Each arm of our spraying drone is braced by a strut from its mid joint down to the tank. The end fittings are settled; please design the member between them.

The fittings turn on parallel pins, 444.6 mm apart. Measured from its pin, each fitting has a socket whose floor is at 43 mm and whose mouth is at 83. The sockets have a 25.5 mm bore. A 6 mm cross pin passes through each at 64 mm, parallel to the fitting's own pin.

At full rotor thrust the strut is pulled with 1,230 N, and the pull varies all through the flight. If the adhesive in a socket lets go, the cross pin must hold alone. Crop chemicals reach it, and every gram counts. An aircraft has four, which makes 8,000 a year.

A straight pull needs only a straight tube. One of 25.4 mm outside diameter leaves 0.1 mm in the sockets for adhesive, and 358.6 mm is the distance between their floors.

I choose 6061-T6 with a 1.6 mm wall. At the cross holes about 100 mm² of section remains, so 1,230 N gives 12 MPa, low enough for a load that never stops changing. If the bond fails, the pin bears on two walls: 1,230 / (2 × 6 × 1.6) = 64 MPa, still far below yield. A 1 mm wall would save about 40 g, but dent more easily in handling.

The tube is sawn and drilled in a jig, because both 6 mm holes must be parallel and 316.6 mm apart to meet the fittings' holes. Powder coating keeps the chemicals off, with the bonded ends masked.

The model, in FreeCAD:

```python
"""Strut."""

import math
import FreeCAD as App
import Part
from FreeCAD import Vector

X, Y = Vector(1, 0, 0), Vector(0, 1, 0)


def sin(degrees):
    return math.sin(math.radians(degrees))


def cos(degrees):
    return math.cos(math.radians(degrees))


def pipe(diameter, wall, axis, start, end):
    outer = Part.makeCylinder(diameter / 2, end - start, axis * start, axis)
    inner = Part.makeCylinder(diameter / 2 - wall, end - start, axis * start, axis)
    return outer.cut(inner)


RIVET_NUTS = {5: (7, 10, 1.5, 14.5, 7.5), 6: (9, 13, 1.5, 22, 9), 8: (11, 16, 1.5, 19, 11)}  # hole, head, head's height with its seal, body, thread
MOTOR_SPAN = 850  # each motor from the aircraft's two middle planes
ARM_ANGLE = 40  # from the cross axis
ARM_REACH = MOTOR_SPAN * (cos(ARM_ANGLE) + sin(ARM_ANGLE))  # the motor from the centre, along the arm
STRUT_D = 25.4
STRUT_WALL = 1.6
STRUT_TOP = (-404, -80)
STRUT_NECK = 43
STRUT_LOCK = 64


def cross_hole(x, z, d, width):
    return Part.makeCylinder(d / 2, width + 2, Vector(x, -width / 2 - 1, z), Y)


TANK = [(-72, 186, 292, 314), (-160, 290, 338, 365), (-212, 298, 348, 372), (-335, 256, 320, 332), (-560, 108, 105, 138)]
BRACKET_Z = -276
BRACKET_PIN_X, BRACKET_RISE = -13, 40  # the lower fitting's pin: down the tank's slope from its bracket's middle, and out from the bracket's seat


def tank_face(z, column):
    """Distance and lean of the tank's faces in that column of TANK, at the height z."""
    upper, lower = next((a, b) for a, b in zip(TANK, TANK[1:]) if a[0] >= z >= b[0])
    slope = (upper[column] - lower[column]) / (upper[0] - lower[0])
    return lower[column] + slope * (z - lower[0]), math.degrees(math.atan(slope))


def on_corner(z):
    """A place on the tank's corner face, in an arm's coordinates, with z pointing out of the tank."""
    distance, lean = tank_face(z, 3)
    return App.Placement(Vector(distance - ARM_REACH, 0, z), App.Rotation(Y, 90 + lean))


BRACKET = on_corner(BRACKET_Z)
BRACKET_SEAT = BRACKET * App.Placement(Vector(0, 0, RIVET_NUTS[8][2]), App.Rotation())
STRUT_EYES = Vector(STRUT_TOP[0], 0, STRUT_TOP[1]), BRACKET_SEAT.multVec(Vector(BRACKET_PIN_X, 0, BRACKET_RISE))
STRUT_L = (STRUT_EYES[1] - STRUT_EYES[0]).Length
STRUT_ENDS = (STRUT_NECK, STRUT_L - STRUT_NECK)
STRUT_HOLES = [cross_hole(x, 0, 6, STRUT_D) for x in (STRUT_LOCK, STRUT_L - STRUT_LOCK)]

strut = pipe(STRUT_D, STRUT_WALL, X, *STRUT_ENDS)
for hole in STRUT_HOLES:
    strut = strut.cut(hole)

result = strut
Part.show(result)
```
